The motor of a robot servo turns this wheel, which passes the drive to a small pinion fixed in its middle. One per servo, 50,000 a year.

Take the fixed face that the gear runs on as datum; the wheel's underside floats 0.1 mm above it. The motor pinion stands 9.0 mm away: 8 teeth, module 0.3, 20 degrees, shift +0.5, thinned by 0.02 mm, with teeth from -0.2 to 1.2 mm. The ratio is 6.5:1. The pinion in the middle has a shank 2.72 mm thick and 0.8 mm long, with a thin wall. The next gear passes over at 1.3 mm, and the housing leaves a round room 16.4 mm across.

The wheel turns at about 2,460 rpm in grease. At stall the motor gives 6.5 mN m. The mesh should have about 0.05 mm of backlash.

At 5.4 N on the teeth (6.5 mN m over a 1.2 mm pitch radius) strength doesn't decide much here; height does. A face of 0.8 mm matches the shank and leaves 0.4 mm under the next gear.

It has 52 teeth in brass C360, turned from bar and hobbed. A shift of -0.45 brings the tip diameter to 15.93 mm, which leaves about 0.25 mm all round in the housing. Thinning the teeth by 0.04 mm would make the backlash 0.06 with the pinion's 0.02. But the two shifts don't quite cancel: they put the teeth 0.015 mm deeper into mesh, which brings the backlash down to 0.05.

The bore is 2.70 mm, only 0.02 tight, because a heavier press would close the thin shank onto whatever runs inside it. The edges of the bore and the tooth tips are broken by 0.1 mm.

The part in CadQuery (millimetres):

```python
"""First wheel. z = 0 is its underside, 0.1 mm above the fixed face that it runs on."""

import math
import cadquery as cq

PINION_BACKLASH, WHEEL_BACKLASH = 0.02, 0.04  # off each tooth: room for the scatter of the moulded centres


class Teeth:
    def __init__(self, module, count, shift, angle=20, topped=0.0, backlash=PINION_BACKLASH):
        self.module = module
        self.count = count
        self.shift = shift
        self.angle = angle  # pressure angle
        self.topped = topped  # turned off the tips
        self.backlash = backlash


WHEEL_1 = Teeth(0.3, 52, -0.45, backlash=WHEEL_BACKLASH)
EDGE = 0.1
WHEEL_1_FACE = 0.8
WHEEL_1_BORE = 2.7


def turned(profile):
    """Half a section, from (radius, z) points, revolved about z."""
    return cq.Workplane("XZ").polyline(profile).close().revolve(360, (0, 0, 0), (0, 1, 0))


def tip_radius(teeth):
    return teeth.module * (teeth.count / 2 + 1 + teeth.shift) - teeth.topped


def tooth_gaps(teeth, height):
    """The involute gaps of a gear whose root lies inside its base circle, with a tooth on +x."""
    pressure = math.radians(teeth.angle)
    pitch = teeth.module * teeth.count / 2
    base, root = pitch * math.cos(pressure), pitch - teeth.module * (1.25 - teeth.shift)
    end = tip_radius(teeth) + 0.1 * teeth.module
    thickness = teeth.module * (math.pi / 2 + 2 * teeth.shift * math.tan(pressure)) - teeth.backlash

    def flank(radius, side):
        roll = math.acos(min(base / radius, 1))
        angle = math.pi / teeth.count - thickness / (2 * pitch) - (math.tan(pressure) - pressure) + (math.tan(roll) - roll)
        return radius * math.cos(angle), side * radius * math.sin(angle)

    radii = [base + (end - base) * k / 4 for k in range(5)]
    gap = (
        cq.Workplane("XY")
        .moveTo(*flank(root, 1))
        .lineTo(*flank(base, 1))
        .spline([flank(r, 1) for r in radii[1:]], includeCurrent=True)
        .lineTo(end + teeth.module, 0)
        .lineTo(*flank(end, -1))
        .spline([flank(r, -1) for r in radii[-2::-1]], includeCurrent=True)
        .lineTo(*flank(root, -1))
        .close()
        .extrude(height)
        .val()
    )
    return (
        cq.Workplane("XY")
        .polarArray(0, 180 / teeth.count, 360, teeth.count)
        .eachpoint(lambda loc: gap.moved(loc))
    )


def ring(inner, outer, height):
    """Half section of a ring with broken edges."""
    return [(inner + EDGE, 0), (outer - EDGE, 0), (outer, EDGE), (outer, height - EDGE),
            (outer - EDGE, height), (inner + EDGE, height), (inner, height - EDGE), (inner, EDGE)]


teeth = WHEEL_1
face = WHEEL_1_FACE
bore_d = WHEEL_1_BORE

wheel = turned(ring(bore_d / 2, tip_radius(teeth), face)).cut(tooth_gaps(teeth, face))

result = wheel
```
